This part joins a ball nut to a guide block and offers a mounting face on top, for a tool or for a bridge across two modules; 900 are needed a year. From the screw axis, the block's top is 20 mm below, 27 wide and 32.4 long, with M3 threads 3.5 deep on a 20 mm square, and the profile's edges lie 23 below. The nut runs on a 16 mm screw and has a 28 mm body, 37 long, and a flange 48 mm across with 40 mm flats, held by six M4 screws on a 38 mm circle at 0, ±45, 135, 180 and 225°. Tools and bridge use four M4 screws on a 30 mm square, and the bridge also has two 6 mm pins, 4 long, on opposite corners of the 20 mm square. At one end of travel a 22 mm bearing stands 1.5 mm proud of the stop face. The mounting face can be pushed with 710 N along the screw or 474 N across it, and a switch flag needs two M3 holes.

Nut and block must agree in position and direction, so the carriage is one block of 6061-T6, milled all over, with the nut's bore cut from the finished faces. Its end is 48 x 40 mm, as wide and as high as the nut's flange, and it is 55 mm long.

Two ribs underneath, 27.03 mm apart, centre it on the block and hold it square. They are 2 mm high and pass 1 mm above the profile.

The block screws lie straight below the nut. Four wells run down from the top face, through the nut's bore, and leave 3 mm of floor under the heads. The carriage is therefore screwed to its block before the nut goes in. The wells' mouths are reamed to 6.01 mm for 4 mm, so the same holes take the bridge's pins.

The nut's bore is 39 mm deep for a 37 mm body; beyond it an 18 mm hole passes the screw. A 23 mm relief, 2 mm deep, goes over the proud bearing, so the carriage stops on the plate around it.

The part in CadQuery (millimetres):

```python
"""Carriage. The origin is the block's centre, on the screw. The nut goes in from +z."""

import math
import cadquery as cq

M3 = dict(d=3, core=2.5, clear=3.4)
M4 = dict(d=4, core=3.3)
LEAD_IN, SMALL_LEAD_IN = 0.5, 0.3  # chamfers at the nut's seat, the wells and the ribs, and at the relief's mouth
BLOCK_W = 27
BLOCK_HOLES = 20
NUT_D = 28
FLANGE_PCD = 38
FLANGE_ANGLES = (-45, 0, 45, 135, 180, 225)
CARRIAGE_L, CARRIAGE_W, CARRIAGE_H = 55, 48, 40
TOOL_HOLES, TOOL_THREAD, TOOL_DRILL = 30, 9, 11.5
FLAG_PITCH, FLAG_Y, FLAG_THREAD, FLAG_DRILL = 10, 7.5, 5, 7
NUT_SEAT_L, SCREW_PASS_D = 39, 18
FLANGE_THREAD, FLANGE_DRILL = 8.2, 9.3
WELL_D = 5.8  # four wells lead down to the block screws
WELL_SEAT_D, WELL_SEAT_L = 6.01, 4  # their mouths are reamed for the bridge's pins
RIB_W, RIB_H, RIB_L, BLOCK_PLAY = 3, 2, 36, 0.03  # two ribs underneath centre the carriage on its block and hold it square
RELIEF_D, RELIEF_L = 23, 2  # it passes over the proud bearing, so that the carriage stops on the plate
CARRIAGE_FLOOR = 3  # under the heads of the block screws, which lie below the nut


def square(pitch):
    return [(a * pitch / 2, b * pitch / 2) for a, b in ((-1, -1), (1, -1), (1, 1), (-1, 1))]


def polar(radius, angle):
    return radius * math.cos(math.radians(angle)), radius * math.sin(math.radians(angle))


def top_at(y):
    """A workplane that looks up, at height y above the screw axis; its own y runs toward -z."""
    return cq.Workplane(cq.Plane((0, y, 0), (1, 0, 0), (0, 1, 0)))


def tapped(body, face, points, thread, depth, drilled):
    """A blind tapped hole at each point of the workplane face."""
    return (
        body.copyWorkplane(face)
        .pushPoints(points).hole(thread["d"], depth)
        .pushPoints(points).hole(thread["core"], drilled)
    )


FLANGE_HOLES = [polar(FLANGE_PCD / 2, a) for a in FLANGE_ANGLES]

nut_end = cq.Workplane("XY", origin=(0, 0, CARRIAGE_L / 2))
relief_end = cq.Workplane(cq.Plane((0, 0, -CARRIAGE_L / 2), (1, 0, 0), (0, 0, -1)))
top = top_at(CARRIAGE_H / 2)
flag_side = cq.Workplane(cq.Plane((-CARRIAGE_W / 2, FLAG_Y, 0), (0, 0, 1), (-1, 0, 0)))

ribs = (
    top_at(-CARRIAGE_H / 2)
    .rarray(BLOCK_W + BLOCK_PLAY + RIB_W, 1, 2, 1)
    .rect(RIB_W, RIB_L)  # for an MGN12H block
    .extrude(-RIB_H)
)
part = cq.Workplane("XY").box(CARRIAGE_W, CARRIAGE_H, CARRIAGE_L).union(ribs)
part = part.faces("<Y").edges("|Z").edges(">>X[1] or <<X[1]").chamfer(LEAD_IN)

part = part.copyWorkplane(nut_end).hole(NUT_D, NUT_SEAT_L)  # H7, for a DIN 69051 nut
part = part.faces(">Z").edges("%CIRCLE").chamfer(LEAD_IN)
part = part.copyWorkplane(nut_end).hole(SCREW_PASS_D)
part = tapped(part, nut_end, FLANGE_HOLES, M4, FLANGE_THREAD, FLANGE_DRILL)

part = part.copyWorkplane(relief_end).hole(RELIEF_D, RELIEF_L)
part = part.faces("<Z").edges("%CIRCLE").chamfer(SMALL_LEAD_IN)

part = (
    part.copyWorkplane(top)
    .pushPoints(square(BLOCK_HOLES))  # MGN12H pattern
    .cboreHole(M3["clear"], WELL_D, CARRIAGE_H - CARRIAGE_FLOOR)
    .pushPoints(square(BLOCK_HOLES))
    .hole(WELL_SEAT_D, WELL_SEAT_L)
)
part = part.faces(">Y").edges("%CIRCLE").chamfer(LEAD_IN)
part = tapped(part, top, square(TOOL_HOLES), M4, TOOL_THREAD, TOOL_DRILL)

# for a limit switch flag
part = tapped(part, flag_side, [(-FLAG_PITCH / 2, 0), (FLAG_PITCH / 2, 0)], M3, FLAG_THREAD, FLAG_DRILL)

result = part
```
